Four of these hold down the hatch lid of a survey boat, so we need 800 a year. Each gives one M5 thumb screw its thread and stops the lid at the right height, because that height sets the squeeze of the seal.

Measure from the screw's axis and from the underside of the closed lid. The deck is 3 mm ASA. Its opening's edge is 12 mm outboard of the screw. From there to about 20 mm the deck's underside is 17 mm down; from about 23 to 44 mm it is 28 mm down. The lug must be fixed there without a hole through the deck. The screw reaches 8 mm below the lid's underside.

The seal pushes up with about 33 N per screw, and somebody will lift the boat by the mast on the lid, which adds up to 66 N. Expect wet hands, sun and daily opening.

At 800 a year a small mould pays, and ASA bonds to the ASA deck with no hole. The lug is a stepped block, 36 mm wide, whose top follows the underside of the deck at both levels, less 0.1 mm for adhesive. The screw's pull of about 100 N presses it up against the deck at the opening's edge, but pries its outer end down, away from the deck. The step bears from 12 to 15 mm and is bonded from about 23 to 38 mm, so the adhesive out there must hold 100 x 13.5 / 17, or about 80 N. That is 0.15 MPa on average and about 0.6 MPa at the outer end, which a structural adhesive on ASA bears several times over.

Inboard of the opening's edge stands a round pillar. Its top is at the height of the closed lid's underside, so the lid lands on it and the seal cannot be squeezed further. The top has a tapered seat, 6.4 mm at its mouth and 10.5 mm deep, for a brass M5 insert 8 mm long, since a thread in plastic would not last with daily use.

Everything is cored from below to even out the plastic: walls of 2.5 mm, a 2 mm rib between two pockets, and a hollow pillar with about 2.6 mm of wall. The hollow ends 2.5 mm under the insert's seat, so the hole stays blind. The step and its pockets have 1 degree of draft.

The part in CadQuery (millimetres):

```python
"""Hatch lug. Bonded under the hatch's land. Its pillar stops the lid when the seal is squeezed.

The origin is on the screw's axis, at the upper face of the closed lid: the lid's underside is z = -3. x runs outboard, z up.
The land is the lower level of the deck round the opening, the coaming the upper one.
"""

import math
import cadquery as cq

SIDES = (1, -1)  # of the rib, along the opening's edge
WALL = 3
BOND = 0.1
LAND_Z = 287
COAMING_Z = 298
LUG_W = 36
THUMB_Z = 315
LUG_WALL, LUG_RIB, LUG_DRAFT, LUG_FOOT = 2.5, 2, 1, LAND_Z - WALL - BOND - 7 - THUMB_Z
INSERT_SEAT, INSERT_L, INSERT_DRAFT = 6.4, 8, 1  # tapered heat-set insert M5


def outline(*points):
    return cq.Workplane("XZ").polyline(points).close()


def turn_z(*points):
    """Revolves an outline of (radius, z) about z."""
    return outline(*points).revolve(360, (0, 0), (0, 1))


def insert_seat(depth):
    return turn_z((0, 0), (INSERT_SEAT / 2, 0), (INSERT_SEAT / 2 - depth * math.tan(math.radians(INSERT_DRAFT)), -depth), (0, -depth))


def lug_pillar():
    return turn_z((0, LUG_FOOT), (7.2, LUG_FOOT), (6.3, -WALL - 0.5), (5.8, -WALL), (0, -WALL))


def lug_step(wall, width, *middles):
    """Follows the underside of land and coaming at this depth, in drafted strips."""
    land, coaming = LAND_Z - WALL - BOND - THUMB_Z - wall, COAMING_Z - WALL - BOND - THUMB_Z - wall
    strips = (
        cq.Sketch()
        .push([(20, y) for y in middles])
        .rect(36 - 2 * wall, width)
        .reset()
        .vertices()
        .fillet(3.5 - wall)
    )
    profile = outline((wall - 2, LUG_FOOT), (40, LUG_FOOT), (40, land), (17 - wall, land), (15 - wall, coaming), (8 + wall / 2, coaming))
    return (
        cq.Workplane("XY", origin=(0, 0, LUG_FOOT))
        .placeSketch(strips)
        .extrude(coaming - LUG_FOOT, taper=LUG_DRAFT)
        .intersect(profile.extrude(LUG_W, both=True))
    )


def lug_cores():
    """Two pockets beside a rib, and the hollow of the pillar."""
    width = (LUG_W - LUG_RIB) / 2 - LUG_WALL
    return (
        lug_step(LUG_WALL, width, *(side * (width + LUG_RIB) / 2 for side in SIDES))
        .edges()
        .filter(lambda edge: edge.BoundingBox().zmin > LUG_FOOT + 1)
        .fillet(0.6)
        .cut(lug_pillar())
        .union(turn_z((0, LUG_FOOT), (4.6, LUG_FOOT), (4, -16), (0, -16)).edges(">Z").fillet(1))
    )


result = (
    lug_step(0, LUG_W, 0)
    .union(lug_pillar())
    .cut(lug_cores())
    .cut(insert_seat(INSERT_L + 2.5).translate((0, 0, -WALL)))
)
```
